- Gives a ball nut a flat face with which to hit a rubber end stop.
- Datum: the lower face of the nut's flange. The flange is Ø48, cut to 40 mm across two flats, with six M5 clearance holes on a 38 mm circle at 0, ±45, 135, 180 and 225°.
- The flange's countersunk M5 screws come up through this part first. Their heads must not stand proud.
- A Ø16 screw turns through the middle. Everything slides in a 52 mm bore.
- The rubber ring is Ø42 outside, 22 mm inside. At the end of normal travel it is 10 mm below the flange; keep at least 4 mm of that free.
- Behind the rubber, a metal ring from Ø47 to Ø52 is the last stop.
- Blow: an estimated 12 kN. 360 a year.

The flange's flats are only 40 mm apart, so by itself it would miss the edge of the Ø42 rubber and most of the metal ring behind it. A full disc covers both.

I turn it from 6061 bar, Ø51 × 5 mm. It clears the 52 mm bore by 0.5 mm all round and overlaps the metal ring by 2 mm on the radius. The 18 mm bore leaves 1 mm round the screw. With 5 mm used, 5 mm of free travel remains before the rubber.

The six holes are drilled and countersunk through a jig. Countersinks of Ø11.2 sink the heads flush in 2.85 mm, so 2.15 mm of plate is clamped under them. They come within 0.6 mm of the rim's chamfer at the face, which sets the smallest useful diameter. The rubber's blow passes almost straight through the plate into the flange. The metal ring's does not: beyond each flat the plate's rim overhangs by up to 5.5 mm. With 12 kN spread evenly round the ring, each overhang takes 2.3 kN, on average 2.9 mm out from the flat, and is bent with about 51 MPa. 6061-T6 yields at about 240 MPa, so aluminium is strong enough for both.

The model, in CadQuery:

```python
"""Stop plate. z = 0 is the face that meets the rubber; the nut's flange lies on the other face, at z = 5."""

import math
import cadquery as cq

CLEARANCE = {2: 2.4, 3: 3.4, 4: 4.5, 5: 5.5, 6: 6.6}
COUNTERSINK = (11.2, 2.85)  # ISO 10642 M5: diameter, depth
STOP_PLATE = (51, 18, 5)  # under the ball nut, flush with its screws, it meets the rear buffer: outside, bore, height
NUT_CIRCLE = 38
NUT_SCREWS = [(NUT_CIRCLE / 2 * math.cos(math.radians(a)), NUT_CIRCLE / 2 * math.sin(math.radians(a))) for a in (-45, 0, 45, 135, 180, 225)]


def sleeve(outside, bore, height, edge=0.3):
    return (
        cq.Workplane("XY")
        .circle(outside / 2)
        .circle(bore / 2)
        .extrude(height)
        .edges("%CIRCLE")
        .chamfer(edge)
    )


result = (
    sleeve(*STOP_PLATE)
    .faces("<Z")
    .workplane(origin=(0, 0, 0))
    .pushPoints(NUT_SCREWS)
    .cskHole(CLEARANCE[5], COUNTERSINK[0], 90)
)
```
